- Upright wall between drawers (left) and cupboard (right) in a nursery chest. 1,500 a year.
- Datum: front edge, lower edge.
- Floor below, top board 674 above. From each, bolts reach 24 in at y 99 and 483, dowels 20 in at y 131 and 451. With the drawers in, only the cupboard face can be reached.
- Back panel at y 528: screws at z 72, 252, 432 and 612.
- Left face: four slides at z 65, 253, 441 and 629, each with screws 4 x 16 at y 69, 101, 325 and 357.
- Right face: tube socket, screws at y 285, z 578 and 604; shelf pins of 5 at y 87 and 488, z 315.5.
- Shut door 4 ahead of the front edge; it needs buffers at z 104 and 610.
- Worst slide load: 250 N at 419 ahead of the datum, plus 50 N at 209 ahead.

Both faces carry fittings, so the board must be thick enough for screws from either side. 18 mm MDF does it, 528 x 674 mm, routed, bored and lacquered.

The open drawer decides the slide screws. About the middle of the four, the moment is 250 x 632 + 50 x 422 = 179,000 N mm. The front screw takes 179,000 x 144 / 66,560 + 75 = about 460 N. I estimate that it bears 900 N, to be tested. Its pilot goes 15.8 mm deep and stays 2.2 mm short of the cupboard face.

All four cam bores open into the cupboard, where a screwdriver reaches them through the door.

Pin and buffer holes are 5 mm wide and 9 deep. The buffers push into the front edge, and their 4 mm heads fill the gap to the shut door.

The part in FreeCAD (millimetres):

```python
"""Divider. It is worked out in its place in the chest, then moved so that its middle is the origin.

The brief's datum is then at y -264 (front edge) and z -337 (lower edge); the drawers are towards -x.
"""

import FreeCAD as App
import Part
from FreeCAD import Vector

WIDTH, DEPTH, HEIGHT = 1280, 550, 870
BOARD, THIN = 18, 15  # MDF of the body, and of door and drawers
PANEL = 3  # fibreboard of back and drawer bases
EASE = 1  # radius on the edges of lacquered boards
POST = 66
TRAY = 40  # depth of the sunken top
LEG_H = 120
DRAWERS, FRONT_W, GAP, SIDE_GAP = 4, 765, 2, 3
SETBACK = 4  # of top, divider and slides behind the fronts
SHELF_Z = 456
PIN_D, PIN_DEEP, PIN_IN = 5, 8, 40  # shelf pins and door buffers
SOCKET_Y, SOCKET_Z, SOCKET_PITCH = 238, 716, 26
SOCKET_T = 2.5
SLIDE_INSET = 2  # keeps the slides clear of the post, and of the door however it is adjusted
BACK_SCREW_Z = (210, 390, 570, 750)
X_POST = WIDTH / 2 - POST
X_DOOR = -X_POST + FRONT_W + 2 * SIDE_GAP  # the shut door's free edge
X_BAY = X_DOOR - SLIDE_INSET  # the face that carries the slides
X_DIV, X_CUPBOARD = X_BAY + BOARD / 2, X_BAY + BOARD
Y_FRONTS = -POST + THIN  # inner face of drawer fronts and shut door
Y_EDGE, Y_BACK = Y_FRONTS + SETBACK, DEPTH - POST - PANEL
Z_FLOOR, Z_UNDER = LEG_H + BOARD, HEIGHT - TRAY - BOARD
BODY_H = HEIGHT - LEG_H
CAM_D = 15
CAM_SET = 24
CAM_Y = (52, 436)
CAM_UNDER = 4.5
BOLT_HOLE = 8
DOWEL_D, DOWEL_L, DOWEL_IN = 8, 30, 10
DOWEL_Y = (84, 404)
# length and pilot hole of the screws
BACK_SCREW = (16, 2.5)
HEAVY_SCREW = (16, 2.5)
SOCKET_SCREW = (16, 2.5)  # countersunk, so that the tube passes it
TIP_ROOM = 1  # under screws, bolts, dowels and pins
STEEL = 1.2  # plates of slides and hinges
FRONT_H = (BODY_H - (DRAWERS - 1) * GAP) / DRAWERS
SLIDE_Y = SETBACK
BATTEN_Y, CHANNEL_PITCH = (85, 341), 32  # middles of the two pairs of slide screws, from the slide's front end, and the pitch within a pair
CHANNEL_HOLES = [y + s * CHANNEL_PITCH / 2 for y in BATTEN_Y for s in (-1, 1)]
SLIDE_Z = 83
HINGE_IN = 122
HINGE_Z = (LEG_H + HINGE_IN, HEIGHT - HINGE_IN)
DIVIDER_AT = Vector(X_DIV, (Y_EDGE + Y_BACK) / 2, (Z_FLOOR + Z_UNDER) / 2)

CAMS = [Vector(X_CUPBOARD, y, z) for y in CAM_Y for z in (Z_FLOOR + CAM_SET, Z_UNDER - CAM_SET)]
PINS = [Vector(X_CUPBOARD, y, SHELF_Z - PIN_D / 2) for y in (PIN_IN, Y_BACK - PIN_IN)]
SOCKET_SCREWS = [Vector(X_CUPBOARD + SOCKET_T, SOCKET_Y, SOCKET_Z + up) for up in (0, SOCKET_PITCH)]
BUMPERS = [Vector(X_DIV, Y_EDGE, z) for z in HINGE_Z]
BACK_SCREWS = [Vector(X_DIV, Y_BACK + PANEL, z) for z in BACK_SCREW_Z]
CHANNEL_SCREWS = [
    Vector(X_BAY - STEEL, Y_FRONTS + SLIDE_Y + y, LEG_H + k * (FRONT_H + GAP) + SLIDE_Z)
    for k in range(DRAWERS)
    for y in CHANNEL_HOLES
]


def holes(points, into, d, depth):
    """Cutters for blind holes that start at the points and run in the direction into."""
    return [Part.makeCylinder(d / 2, depth, point, into) for point in points]


def edge_holes(z, into):
    """Cutters for bolts and dowels in the edge at height z; into is 1 for up, -1 for down."""
    way = Vector(0, 0, into)
    bolts = holes([Vector(X_DIV, y, z) for y in CAM_Y], way, BOLT_HOLE, CAM_SET)
    dowels = holes([Vector(X_DIV, y, z) for y in DOWEL_Y], way, DOWEL_D, DOWEL_L - DOWEL_IN + TIP_ROOM)
    return bolts + dowels


def pilots(points, into, screw):
    length, pilot = screw
    return holes(points, into, pilot, length + TIP_ROOM)


X, Y = Vector(1, 0, 0), Vector(0, 1, 0)

board = Part.makeBox(BOARD, Y_BACK - Y_EDGE, Z_UNDER - Z_FLOOR, Vector(X_BAY, Y_EDGE, Z_FLOOR))
divider = board.makeFillet(EASE, board.Edges)
cutters = (
    holes(CAMS, -X, CAM_D, BOARD / 2 + CAM_UNDER)
    + edge_holes(Z_FLOOR, 1)
    + edge_holes(Z_UNDER, -1)
    + pilots(CHANNEL_SCREWS, X, HEAVY_SCREW)
    + pilots(SOCKET_SCREWS, -X, SOCKET_SCREW)
    + pilots(BACK_SCREWS, -Y, BACK_SCREW)
    + holes(PINS, -X, PIN_D, PIN_DEEP + TIP_ROOM)
    + holes(BUMPERS, Y, PIN_D, PIN_DEEP + TIP_ROOM)
)
for cutter in cutters:
    divider = divider.cut(cutter)

result = divider.translated(-DIVIDER_AT)
Part.show(result)
```
